In a small hand-cranked movement the crank shaft lies in open slots in two posts. This piece closes one slot from above.

- Shaft: 2.8 mm, in a slot 2.95 mm wide. The post's top stands 0.05 mm above the shaft.
- Post top: about 8.9 mm long across the shaft and 3.3 mm wide, with rounded ends.
- Two studs of 1.5 mm rise from it, 3 mm either side of the shaft's axis. They are riveted over the piece to 2.2 mm heads.
- Load: 13 N upward from the shaft, when the handle is pressed with 10 N.
- Indoors, in view, gold-coloured.
- Two in each movement: 1,000,000 a year.

A flat strip with two holes does the job, so it is pierced and blanked from DC01 steel in a progressive die, then plated.

It is 0.7 mm thick. Taken as a beam between the studs, 13 N over 6 mm gives 19.5 N mm. A section of 3.4 x 0.7 mm then sees about 70 MPa, well under the yield of this soft steel.

The 1.65 mm holes are 0.15 mm wider than the studs for easy laying on. At least 0.8 mm of metal stays beside and beyond each hole, more than the strip's thickness, so the punch does not tear the edge. The outline, 9.3 x 3.4 mm with round ends, follows the post and just covers it. The piece is the same either way round, which suits automatic feeding.

The model, in CadQuery:

```python
"""Bearing cap."""

import cadquery as cq

STUD_Y = 3
CAP_W, CAP_L, CAP_T, CAP_HOLE_D = 3.4, 9.3, 0.7, 1.65

result = (
    cq.Workplane("XY")
    .slot2D(CAP_L, CAP_W, 90)
    .pushPoints([(0, -STUD_Y), (0, STUD_Y)])
    .circle(CAP_HOLE_D / 2)
    .extrude(CAP_T)
)
```
